An engine at 3,200 rpm drives a generator by a 13 x 8 mm V-belt from a pulley of 90 mm pitch diameter. We need the pulley for the generator's end. The generator gives 1,200 W at 3,800 rpm and takes about 3.7 N m. Its shaft is 15 mm with a 5 x 5 x 20 key, and runs 24 mm from its shoulder to the end, where an M6 bolt and a 25 mm washer hold the pulley. The belt's middle must lie 16 mm from the shoulder. A belt guard leaves 52 mm around the axis. It runs in dust and damp. Yearly need: 1,000.

The speeds ask for 90 x 3,200/3,800 = 76 mm; 75 mm gives 3,840 rpm, one percent over. At 1,000 a year the pulley is turned from 6061-T6 bar, broached for the key and anodised against the damp.

The groove is the standard A section: 34 degrees, 13 mm wide at the rim and 12 mm deep, so the 8 mm belt never touches the bottom. The rim comes to 81.6 mm across and 18 mm wide. A 32 mm hub reaches 16 mm from the belt's middle to the shaft's shoulder, which sets the belt line without shims.

The whole bore is 25 mm long, 1 mm more than the shaft, so the washer clamps the pulley and not the shaft's end. The key presses with 3.7/0.0075 = 490 N on about 30 mm², or 16 MPa.

CAD program (build123d, mm):

```python
"""Generator pulley. z = 0 is the belt's middle; the hub meets the shaft's shoulder at z = 16."""

import math
from build123d import *

PULLEY_D = (90, 75)
PULLEY_W = 18
PULLEY_HUB = 16
BELT_W = 13
BELT_PITCH_H = 3.3
BELT_ANGLE = 34
GROOVE_DEPTH, PULLEY_HUB_D = 12, (44, 32)
GENERATOR_SHAFT = 15
GENERATOR_KEY = 5
GENERATOR_KEYWAY_TOP = 9.8


def outline(*corners):
    """A face through (x, y) corners; a third number rounds that corner."""
    points, arcs, edges = [Vector(c[0], c[1]) for c in corners], [], []
    for before, here, after, corner in zip(points[-1:] + points, points, points[1:] + points[:1], corners):
        a, b, r = (before - here).normalized(), (after - here).normalized(), corner[2] if len(corner) > 2 else 0
        half = math.radians(a.get_angle(b)) / 2
        arcs.append((here + a * r / math.tan(half), here + (a + b).normalized() * (r / math.sin(half) - r), here + b * r / math.tan(half)) if r else (here,))
    for arc, following in zip(arcs, arcs[1:] + arcs[:1]):
        if len(arc) == 3:
            edges.append(Edge.make_three_point_arc(*arc))
        if (following[0] - arc[-1]).length > 1e-6:
            edges.append(Edge.make_line(arc[-1], following[0]))
    return Face(Wire(edges))


def keyed_bore(d, width, top):
    with BuildSketch() as bore:
        Circle(d / 2)
        Rectangle(top, width, align=(Align.MIN, Align.CENTER))
    return bore.sketch


def groove_half(below_top):
    return BELT_W / 2 - below_top * math.tan(math.radians(BELT_ANGLE / 2))


pitch_d = PULLEY_D[1]
hub_d = PULLEY_HUB_D[1]
bore = keyed_bore(GENERATOR_SHAFT, GENERATOR_KEY, GENERATOR_KEYWAY_TOP)

rim, half = pitch_d / 2 + BELT_PITCH_H, PULLEY_W / 2
with BuildPart() as wheel:
    with BuildSketch(Plane.XZ):
        add(outline((0, -half), (rim - 0.5, -half), (rim, 0.5 - half), (rim, -groove_half(0)), (rim - GROOVE_DEPTH, -groove_half(GROOVE_DEPTH)), (rim - GROOVE_DEPTH, groove_half(GROOVE_DEPTH)),
                    (rim, groove_half(0)), (rim, half), (hub_d / 2, half), (hub_d / 2, PULLEY_HUB), (0, PULLEY_HUB)))
    revolve(axis=Axis.Z)
    extrude(bore, amount=PULLEY_HUB, both=True, mode=Mode.SUBTRACT)

result = wheel.part
```
